A driverless pallet stacker stands on small load rollers, in pairs on rocking bogies. This part carries one roller.

- Two bogie plates, each 10 mm thick, stand 74 mm apart and have reamed bores of 20 mm.
- Measured from the middle between the plates, the roller's two ball bearings (bore 20, width 14) lie from 21 to 35 mm on each side. The inner rings, a sleeve between them and a 2 mm collar outside each fill the gap between the plates.
- An M5 set screw in each plate presses on the part from below.
- The bogie rocks between leg walls 95 mm apart, which alone stop it from sliding along its pin; the part may not touch them.
- Load: 4.6 kN on the roller. The part doesn't turn.
- Factory floor, some damp.
- 400 a year.

The axle only has to bend little and slide in. Each bearing passes on 2.3 kN at 28 mm from the middle, and each plate holds at 42 mm, so the moment is 2.3 kN × 14 mm = 32 N m. On 20 mm that gives 41 MPa, little for C45, so neither a thicker axle nor hardening is needed.

It is a plain turned pin. The diameter is 19.95, which slips through reamed bores and inner rings by hand. The length of 93 sets each end 0.5 mm back from its plate's outer face. A length of 94 would end flush with those faces and leave 0.5 mm to each leg wall, but only while the bogie stands in the middle. In a turn it can slide those 0.5 mm along its pin, and then a flush end would touch the wall with the plate; the end of this axle still stands 0.5 mm clear. For that it is set evenly between the two outer faces before the set screws are tightened. Chamfers of 1 mm at both ends lead it in. It has no groove or shoulder: the set screws hold it, and the plates locate the bearings. Blackening gives modest rust protection and doesn't build up on the fit.

The model, in CadQuery:

```python
"""Roller axle.

It lies along z from 0.5 to 93.5; the outer face of one bogie plate is at z = 0, and the middle between the plates at z = 47.
"""

import cadquery as cq

PLAY = 0.05  # off the shaft, in pilots and running fits
AXLE_D = 20
BOGIE_T = 10
BOGIE_GAP = 74
AXLE_SUNK = 0.5  # each end lies so far back in its bogie plate, so that it can't touch the leg's wall

result = (
    cq.Workplane("XY", origin=(0, 0, AXLE_SUNK))
    .circle((AXLE_D - PLAY) / 2)
    .extrude(BOGIE_GAP + 2 * (BOGIE_T - AXLE_SUNK))
    .edges("%CIRCLE")
    .chamfer(1)
)
```
